- Middle housing of a vacuum ball valve. Sizes run from the ball's centre, along pipe or stem.
- End caps: flat joints at ±17, 46.5 across. Spigots 38.9 across, 2.8 long, each with a 38 x 1.5 O-ring.
- Inside: 35 ball, and two sliding seats 38.9 across.
- Stem: 9.94 across, O-ring at 22 in a 7.7 groove. Its 14 collar bears on a washer ending at 20.
- Packing 13.8 across, 23.5 to 26.1. M15 x 1 gland above, its head from 36.1.
- Lever tab: 6.5 wide, 12 to 14.5 from the stem's axis, down to 25.5. Stop it at both ends of 90°, against 280 N.
- Lock tongue: 18.8 wide, 10.3 from the stem's axis when down. It lifts outward at 40° to the stem. Prongs end at 22.7 and 28.5, 7 apart. Hold it at both ends and carry it between.
- Four M8 bolts on a 58 circle, 45° off the stem. The body must swing out on one.
- 0.6 MPa or vacuum; 17 kN clamping.
- 5,000 a year.

The outside carries stops, a lock ledge and a hinge ear, which would take long milling from bar. At 5,000 a year I investment cast it in 304 and machine only what seals or locates.

The bore is 39 mm, 0.1 over seats and spigots. The 44 mm barrel leaves a 2.5 mm wall, at 0.6 x 19.5/2.5 = 4.7 MPa. At each end a rebate 43 mm across and 1.1 deep squeezes the 1.5 mm ring by 27%. The land outside it takes the 17 kN at about 105 MPa.

The neck is 20 mm across and 33 high, with 2.5 mm of wall outside the gland thread. A 30° lead-in lets the stem's O-ring enter its 10 mm bore uncut.

Two lugs stop the tab 90° apart. A third fits between the lock's prongs. The ledge's top at 28 carries the long prong, which drops past either end. A 4.5 mm web forms the ear, with a 9.5 mm hole for its bolt.

CAD program (build123d, mm):

```python
"""Body."""

from math import cos, radians, tan
from build123d import *

EDGE, LEAD_IN, CAST_EDGE = 0.3, 0.5, 0.6
JOINT_D, JOINT_Z = 46.5, 17
BOLT_CIRCLE = 58
BOLT_HOLE = 9.5
BARREL_D, BAND_Z = 44, 12.5
PAD_X, PAD_W, PAD_SLOPE = 22.5, 12, 45
NECK_D, NECK_H, NECK_BLEND = 20, 33, 1
LUG_REACH, LUG_H, LUG_T = 14.5, 27, 3.5
STOP_LUG_W, STOP_LUG_TAPER, LOCK_LUG_W = 3.5, 9, 6
LEDGE_H, LEDGE_Z, LEDGE_REACH = 28, 16.2, 15.5  # carries the lock slider between open and shut
LEDGE_TIP, LEDGE_PLAY = 2, 1
WEB_T, WEB_BLEND, SWING_EAR_R = 4.5, 1, 7
REST_X, REST_H = 16.3, 21.5
CAVITY_D = 39
REBATE_D = 43
REBATE_DEPTH = 1.1
STEM_D = 10
COLLAR_H = 18
COLLAR_T = 1.2
THRUST_T, SPOTFACE_D = 0.8, 14.5  # one washer on the collar bears pressure, one under the lever vacuum
ORING_LEAD = 30
BOX_D, BOX_H = 13.8, 23.5  # narrower than the thread's crests
GLAND_D = 15
TAP_H = 26.5  # above the packing
TAB_W = 6.5
SLIDER_FLAT = 18.8
TONGUE_W = SLIDER_FLAT
LOCK_PLAY = 0.5
BOLT_XY = BOLT_CIRCLE / 2 * cos(radians(45))
REBATE_Z = JOINT_Z - REBATE_DEPTH
THRUST_H = COLLAR_H + COLLAR_T
SPOTFACE_H = THRUST_H + THRUST_T
NOTCH_W = LOCK_LUG_W + 2 * LOCK_PLAY
NECK_PLANE = Plane((0, 0, 0), x_dir=(0, 0, 1), z_dir=(0, 1, 0))


def circles(part, d, at, axis=Axis.Z):
    """The round edges of diameter d at one station of an axis."""
    edges = part.edges().filter_by(GeomType.CIRCLE).filter_by_position(axis, at - 0.01, at + 0.01)
    return edges.filter_by(lambda e: abs(2 * e.radius - d) < 0.01)


def body_casting(stock=0):
    """The body's outside, with stock on the joint faces and the neck."""
    step = (JOINT_D - BARREL_D) / 2
    aside, root = (TAB_W + STOP_LUG_W) / 2, NECK_D / 4
    with BuildPart() as stop:
        with BuildSketch(Plane.XZ):
            drop = (LUG_REACH - root) * tan(radians(STOP_LUG_TAPER))
            Polygon((root, -drop), (LUG_REACH, 0), (LUG_REACH, LUG_T), (root, LUG_T), align=None)
        extrude(amount=STOP_LUG_W / 2, both=True)
    with BuildPart() as lugs:
        with Locations((0, -root)):  # lock lug
            Box(LOCK_LUG_W, LUG_REACH - root, LUG_T, align=(Align.CENTER, Align.MAX, Align.MIN))
        with Locations(Location((0, -aside), 180), Location((aside, 0), 90)):  # stops: open, shut
            add(stop)
        fillet(lugs.edges(), CAST_EDGE)
    with BuildPart() as ledge:  # the slider's long prong drops past one end of it when open, and past the other when shut
        with BuildSketch(NECK_PLANE.offset(LEDGE_H)):
            start, end, inside = NOTCH_W / 2 - LEDGE_PLAY, TONGUE_W / 2 + LEDGE_PLAY, -LEDGE_REACH / 2
            Polygon((0, start), (0, inside), (end, inside), (end, -LEDGE_REACH), (end + LEDGE_TIP, -LEDGE_REACH),
                    (LEDGE_Z, inside), (LEDGE_Z, start), align=None)
        extrude(amount=-LEDGE_H / 2)
        fillet(ledge.edges(), CAST_EDGE)
    with BuildPart() as body:
        with BuildSketch(Plane.XZ):
            Polygon((0, 0), (BARREL_D / 2, 0), (BARREL_D / 2, BAND_Z - step), (JOINT_D / 2, BAND_Z),
                    (JOINT_D / 2, JOINT_Z + stock), (0, JOINT_Z + stock), align=None)
            mirror(about=Plane.XZ)
        revolve()
        with BuildSketch(Plane.XZ):
            Circle(NECK_D / 2)
        extrude(amount=-NECK_H - stock)
        fillet(body.edges(Select.NEW), NECK_BLEND)
        with BuildSketch():  # a marking pad on each side
            with PolarLocations(PAD_X, 2):
                Trapezoid(PAD_W + 6, 3, PAD_SLOPE, rotation=-90, align=(Align.CENTER, Align.MAX))
        extrude(amount=BAND_Z, both=True)
        with BuildPart() as web:  # the ear swings on one bolt, and the rib rests on the next
            with BuildSketch():
                Polygon((-BOLT_XY, BOLT_XY), (-BOLT_XY / 2, 0), (0, BOLT_XY), align=None)
                offset(amount=SWING_EAR_R)
                Rectangle(REST_X, REST_H, align=Align.MIN)
            extrude(amount=WEB_T / 2, both=True)
            fillet(web.edges().filter_by(Plane.XY), CAST_EDGE)
            with Locations((-BOLT_XY, BOLT_XY)):
                Hole(BOLT_HOLE / 2)
        fillet(circles(body, BARREL_D, WEB_T / 2) + circles(body, BARREL_D, -WEB_T / 2), CAST_EDGE)
        with BuildSketch(NECK_PLANE.offset(LEDGE_H)):  # the web thickens into the neck
            with Locations((0, -NECK_D / 2 - WEB_BLEND)):
                Trapezoid(WEB_T + 6, 3, 45, rotation=180, align=(Align.CENTER, Align.MAX))
        extrude(amount=-LUG_H / 2)
        add(ledge)
        with Locations(NECK_PLANE.offset(LUG_H)):
            add(lugs)
    return body.part


with BuildPart() as body:
    add(body_casting())
    Hole(CAVITY_D / 2)
    with Locations((0, 0, JOINT_Z), (0, 0, -JOINT_Z)):
        Cylinder(REBATE_D / 2, 2 * REBATE_DEPTH, mode=Mode.SUBTRACT)
    with BuildSketch():  # spot face, stem bore, packing box and gland thread
        for d, start, end in ((SPOTFACE_D, 0, SPOTFACE_H), (STEM_D, 0, BOX_H), (BOX_D, BOX_H, TAP_H),
                              (GLAND_D, TAP_H, NECK_H)):
            with Locations((0, start)):
                Rectangle(d / 2, end - start, align=Align.MIN)
        mouth = STEM_D / 2 + LEAD_IN
        Polygon((0, SPOTFACE_H), (mouth, SPOTFACE_H), (0, SPOTFACE_H + mouth / tan(radians(ORING_LEAD))), align=None)
    revolve(axis=Axis.Y, mode=Mode.SUBTRACT)
    chamfer(circles(body, GLAND_D, NECK_H, Axis.Y), LEAD_IN)
    for side in (1, -1):
        chamfer(circles(body, CAVITY_D, side * REBATE_Z) + circles(body, REBATE_D, side * JOINT_Z)
                + circles(body, JOINT_D, side * JOINT_Z), EDGE)

result = body.part
```
